A belt pulls sideways on the pulley of a worm gearmotor, and that pull should go into the track's side plate, not into the thin hull behind the gearbox. Join the two. Their outer faces are flush. Datum: the output shaft's axis, on that face.

The gearbox is 68 wide and reaches from 26 above to 46 below. It has a 32 mm pilot 5 high, and M5 threads 26 either side, at 8 above and 38 below. The side plate begins 47 below. It has M6 threads 16 either side at 59 below, and 4 mm pins standing 5 proud, 26 either side at 67 below. The pulley, 86 mm across, begins 17 mm out, over the heads of the M5 x 16 cap screws; the M6 ones are 20 long. The pull is up to 270 N in any direction, with 4.8 N m of torque. Wet surroundings. 40 a year.

Everything to be joined lies in one plane, so a flat plate does it: 8 mm 6061, laser-cut to 100 x 68 mm, with the fitting holes machined afterwards. With the M5 screws' 5 mm heads on it, 4 mm stay free under the pulley.

The gearbox's pilot sits in a bore of 32 mm to H7, which takes the pull without leaning on the M5 screws; their holes have 0.5 mm of room. At the foot two close holes go over the 4 mm pins, and two 6.6 mm holes take the M6 screws.

The worst case for the pins is a pull about 20° off level, which is 254 N across and 92 N up or down: (254 N x 67 mm + 4,800 N mm) / 52 mm + 92 N / 2 = 466 N up or down on the harder pressed pin, and 127 N across. Together that is about 480 N, or 38 MPa in shear, even if the screws' grip is left out. The foot reaches 74 mm below the shaft, so 7 mm from the pins' centres to the edge. Bores have small bevels on the face that goes on first.

CAD program (CadQuery, mm):

```python
"""Drive plate. Leads the belt's pull from the gearbox's pilot into the side plate, to which it is dowelled. Its x points up."""

import cadquery as cq

SIDES = (-1, 1)
CLEAR = {3: 3.4, 4: 4.5, 5: 5.5, 6: 6.6, 8: 9}
PRESS = 0.02
EDGE = 0.4
BOX_L = 68
BOX_TOP = 26
BOSS_D = 32
BOX_HOLE_Y = 26
BOX_HOLE_ZS = (8, -38)
DRIVE_PLATE_T, DRIVE_PLATE_FOOT, FOOT_SCREW_AT = 8, 74, (16, -59)
FOOT_PIN_AT = (26, -67)
FOOT_PIN_D = 4
BOX_HOLES = [(s * BOX_HOLE_Y, z) for z in BOX_HOLE_ZS for s in SIDES]

DRIVE_PLATE_SCREWS, DRIVE_PLATE_PINS = ([(z, s * y) for s in SIDES] for y, z in (FOOT_SCREW_AT, FOOT_PIN_AT))
DRIVE_PLATE_HOLES = [(z, y) for y, z in BOX_HOLES]

plate = (
    cq.Workplane("XY")
    .moveTo((BOX_TOP - DRIVE_PLATE_FOOT) / 2, 0)
    .rect(BOX_TOP + DRIVE_PLATE_FOOT, BOX_L)
    .extrude(DRIVE_PLATE_T)
    .edges("|Z and <X")
    .fillet(4)
    .edges("|Z and >X")
    .fillet(1)
)
for points, d in (([(0, 0)], BOSS_D), (DRIVE_PLATE_PINS, FOOT_PIN_D + PRESS)):
    plate = plate.faces("<Z").workplane(origin=(0, 0, 0)).pushPoints(points).cskHole(d, d + 2 * EDGE, 90)
for points, m in ((DRIVE_PLATE_HOLES, 5), (DRIVE_PLATE_SCREWS, 6)):
    plate = plate.faces(">Z").workplane(origin=(0, 0, 0)).pushPoints(points).hole(CLEAR[m])

result = plate
```
